- Fixed part of a bicycle front derailleur. It clamps to the frame and carries two swinging links and two stop screws.
- Datum: inner pivot axis; x rearward, y outboard, z up.
- Frame tab: concave, 8 mm radius, touching at x −16.5. An M5 bolt on y 0, z 11.5 reaches up to 9 mm in, at 7 N m.
- Inner link: turns on a 3.95 mm pin, which a knurled band under its head, 4.08 mm across and 3 mm long, holds in the body's rear wall. Its end faces are at x −9.44 and 10.44, and it needs 8.5 mm above the axis at the rear.
- Outer link: parallel axis at y 17.5, z 22.5. Its fork is open from x 1.2 to 14.8 and 6.7 mm deep below the axis, measured square to its floor, which rises outboard at 32° at the inboard stop and at 60° at the outboard one. Two stock bushes, 5.5 mm outside, carry its pin.
- M4 stop screws at x 8.2: one 5 mm inboard, leaning 14° outboard at the top; one upright, 7.6 mm outboard, which carries up to 950 N.
- Seat tube: its side is at y −7.
- Rain and road salt. 60,000 a year.

The body must hold two parallel axes true to a curved mounting face, in little room beside the seat tube. I forge it in 6061-T6 and anodise it black. The dies part on y 0, with 3° of draft, and the faces that fit, the lug and the screw deck are milled.

The inner pin's bore is blind and drilled from the rear. It passes a 3.5 mm rear wall and ends 4 mm deep in the front one, and the link's eyes sit just inside both walls. The outer lug is 12 mm long with a 5 mm radius, which leaves 2.25 mm round the bushes. Both bores open to the rear face, so one set-up keeps them parallel.

The M5 thread is 11 mm deep, so the bolt never bottoms at 9 mm. The screw deck lies 17.5 mm above the pivot and gives each M4 screw 8 mm or more of thread. A trough makes room for the leaning screw's head. The inboard cheek stops at 6.5 mm, 0.5 mm short of the tube.

The model, in CadQuery:

```python
"""Body."""

from math import cos, radians, sin, tan
import cadquery as cq

SPAN_Y, SPAN_Z = 17.5, 22.5  # from the inner to the outer pins
BORE = 4
BUSH_D = 5.5
DRAFT, STOCK, EDGE = 3, 1.7, 0.8  # of the forgings
MOUNT_R, MOUNT_X, MOUNT_Y, MOUNT_Z = 8, -16.5, 0, 11.5  # braze-on standard: convex R8 face with an M5 thread
MOUNT_TAP = 11
MOUNT_DRILL = 13
BODY_HALF, CHEEK, BODY_REAR, BODY_TOP = 6, 6.5, 14, 17.5  # the cheek clears a 34.9 mm seat tube
REAR_ROUND, TROUGH = 1.5, [(-3.7, BODY_TOP), (2.4, 16, 3.5), (4.9, BODY_TOP)]  # rear edge; (y, z): room for the low screw's head
WINDOW, ROOF, SLOT_W = (-9.5, 10.5), (5.5, 8.5), 6  # the two slots for the inner link's eyes
LUG_FRONT, LUG_R, DECK_FRONT = 2, 5, -2  # lug for the outer link, and the flat round the limit screws
LUG_NEAR, LUG_FOOT, LUG_ROOT, LUG_SLOPE, BLIND = SPAN_Y - LUG_R, 10.8, 3.5, 32, -13.5  # its neck, and the end of the inner pin's bore
# the front runs up into the back, and their undersides meet at (4, ROOF[1])
BODY_FRONT = [(-18.5, 15), (-18.5, -0.8, 1.5), (-8.5, -5.6, 1.5), (-8.5, 4.6, 1.5), (-6, 4.6, 3), (7, 9.67)]
BODY_BACK = [(-18.5, 25, 1.5), (-18.5, ROOF[1]), (9.7, ROOF[1], 1.5), (9.7, -5.2, 1.2), (15.2, -5.2, 1.2),
             (15.2, BODY_TOP, 1.2), (-5, BODY_TOP, 6)]
CHEEK_BACK = [(-18.5, 25, 1.5), (-18.5, ROOF[1]), (11.2, ROOF[1])]
FACET = [(-7, -CHEEK, 18), (3.5, -CHEEK, 8.5), (11, -BODY_HALF, 8.5)]  # where the raised cheek runs out
LUG_FORGED = [(0, 8), (11.8, 8.7, 3), (23.5, 17.5, 6), (23.5, 28.5, 5), (0, 29.8)]  # (y, z)
LIMIT_X = 8.2
LIMIT_LEAN = (14, 0)
LIMIT_ACROSS = (-5, 7.6)
LIMIT_D = 4
BOLT_D = 5
BOLT_PITCH = 0.8
FAR = 120


def profile(workplane, corners):
    """A flat outline through corners (u, v) or (u, v, radius)."""
    points = [cq.Vector(*c[:2]) for c in corners]
    end = None
    for i, point in enumerate(points):
        radius = sum(corners[i][2:])
        back = (points[i - 1] - point).normalized()
        ahead = (points[(i + 1) % len(points)] - point).normalized()
        half = back.getAngle(ahead) / 2
        start = point + back * (radius / tan(half))
        if end is None:
            workplane = workplane.moveTo(start.x, start.y)
        elif (start - end).Length > 1e-6:
            workplane = workplane.lineTo(start.x, start.y)
        end = point + ahead * (radius / tan(half))
        if radius:
            middle = point + (back + ahead).normalized() * (radius / sin(half) - radius)
            workplane = workplane.threePointArc(middle, end)
    return workplane.close()


def room(x=(-FAR, FAR), y=(-FAR, FAR), z=(-FAR, FAR)):
    """The box between these limits."""
    return cq.Workplane(origin=(x[0], y[0], z[0])).box(x[1] - x[0], y[1] - y[0], z[1] - z[0], centered=False)


def drafted(back, depth):
    """The body's front and this back drawn out from y = 0 with draft, the far edges rounded."""
    front = profile(cq.Workplane("XZ"), BODY_FRONT).extrude(depth, taper=DRAFT)
    rear = profile(cq.Workplane("XZ"), back).extrude(depth, taper=DRAFT)
    return front.union(rear).faces("<Y").edges().fillet(EDGE)


def forged_boss(section, x0, x1):
    """A boss along x, with stock on its ends, which lean in from the parting y = 0."""
    lean = 25 * tan(radians(DRAFT))
    return (
        cq.Workplane("XY")
        .polyline([(x0 - STOCK, 0), (x1 + STOCK, 0), (x1 + STOCK - lean, 25), (x0 - STOCK + lean, 25)])
        .close()
        .extrude(40)
        .intersect(profile(cq.Workplane("YZ"), section).extrude(FAR))
    )


def drilled(d, depth):
    """A blind hole down from z = 0, with the drill's point."""
    return (
        cq.Workplane("XZ")
        .polyline([(0, 1), (0, -depth - 0.3 * d), (d / 2, -depth), (d / 2, 1)])
        .close()
        .revolve(360, (0, 0, 0), (0, 1, 0))
    )


def body_forging():
    p, q, r = (cq.Vector(*c) for c in FACET)
    facet = cq.Plane(origin=p, xDir=q - p, normal=(q - p).cross(r - p))
    cheek = drafted(CHEEK_BACK, CHEEK).cut(cq.Workplane(facet).rect(FAR, FAR).extrude(FAR))

    # round end of the rear lug
    lug_end = room(x=(0, FAR), z=(-FAR, 0)).cut(
        cq.Workplane("YZ", origin=(0, 0, 0.6)).circle(BODY_HALF + 0.1).extrude(FAR)
    )
    return (
        drafted(BODY_BACK, BODY_HALF)
        .mirror("XZ", union=True)
        .cut(lug_end)
        .union(cheek)
        .union(forged_boss(LUG_FORGED, LUG_FRONT, BODY_REAR))
        # where the front of the boss meets the top and side of the body
        .edges(cq.selectors.BoxSelector((LUG_FRONT - 2, 1, ROOF[1]), (LUG_FRONT, BODY_HALF + 0.1, BODY_TOP)))
        .fillet(2)
    )


def under_lug(y):
    return SPAN_Z - LUG_R / cos(radians(LUG_SLOPE)) + (y - SPAN_Y) * tan(radians(LUG_SLOPE))


LUG_FAR, LUG_TOP = SPAN_Y + LUG_R, SPAN_Z + LUG_R
LUG = [(-8, BODY_TOP), *TROUGH, (LUG_NEAR, BODY_TOP, LUG_ROOT), (LUG_NEAR, LUG_TOP, LUG_R - 0.5), (LUG_FAR, LUG_TOP, LUG_R),
       (LUG_FAR, under_lug(LUG_FAR), LUG_R), (LUG_FOOT, under_lug(LUG_FOOT), LUG_ROOT), (LUG_FOOT, 2)]  # (y, z): screw deck and lug

body = (
    body_forging()
    .cut(room(x=(BODY_REAR, FAR)))
    .cut(profile(cq.Workplane("YZ", origin=(DECK_FRONT, 0, 0)), [*LUG, (40, 2), (40, 40), (-8, 40)]).extrude(FAR))
    .cut(room(x=(LUG_FRONT - SLOT_W, LUG_FRONT), y=(BODY_HALF, FAR)))
    .cut(room(x=(WINDOW[0], WINDOW[0] + SLOT_W), z=(-FAR, ROOF[0])))
    .cut(room(x=(WINDOW[1] - SLOT_W, WINDOW[1]), z=(-FAR, ROOF[1])))
)

# braze-on face
mount_round = cq.Workplane(origin=(MOUNT_X + MOUNT_R, MOUNT_Y, 0)).circle(MOUNT_R).extrude(FAR, both=True)
body = body.cut(room(x=(-FAR, MOUNT_X + MOUNT_R)).cut(mount_round))

# round rear edge
rear_x, rear_y = BODY_REAR - REAR_ROUND, REAR_ROUND - BODY_HALF
rear_round = cq.Workplane(origin=(rear_x, rear_y, 0)).circle(REAR_ROUND).extrude(FAR, both=True)
body = body.cut(room(x=(rear_x, FAR), y=(-FAR, rear_y)).cut(rear_round))

mount = (MOUNT_X, MOUNT_Y, MOUNT_Z)
body = (
    body
    .cut(cq.Workplane("YZ", origin=mount).circle(BOLT_D / 2).extrude(MOUNT_TAP))
    .cut(drilled(BOLT_D - BOLT_PITCH, MOUNT_DRILL).rotate((0, 0, 0), (0, 1, 0), -90).translate(mount))
    .cut(drilled(BORE, BODY_REAR - BLIND).rotate((0, 0, 0), (0, 1, 0), 90).translate((BODY_REAR, 0, 0)))
    .cut(cq.Workplane("YZ", origin=(0, SPAN_Y, SPAN_Z)).circle(BUSH_D / 2).extrude(FAR, both=True))
)
for lean, across in zip(LIMIT_LEAN, LIMIT_ACROSS):
    screw = cq.Workplane(origin=(LIMIT_X, across, 0)).circle(LIMIT_D / 2).extrude(FAR, both=True)
    body = body.cut(screw.rotate((0, 0, 0), (1, 0, 0), -lean))

result = body
```
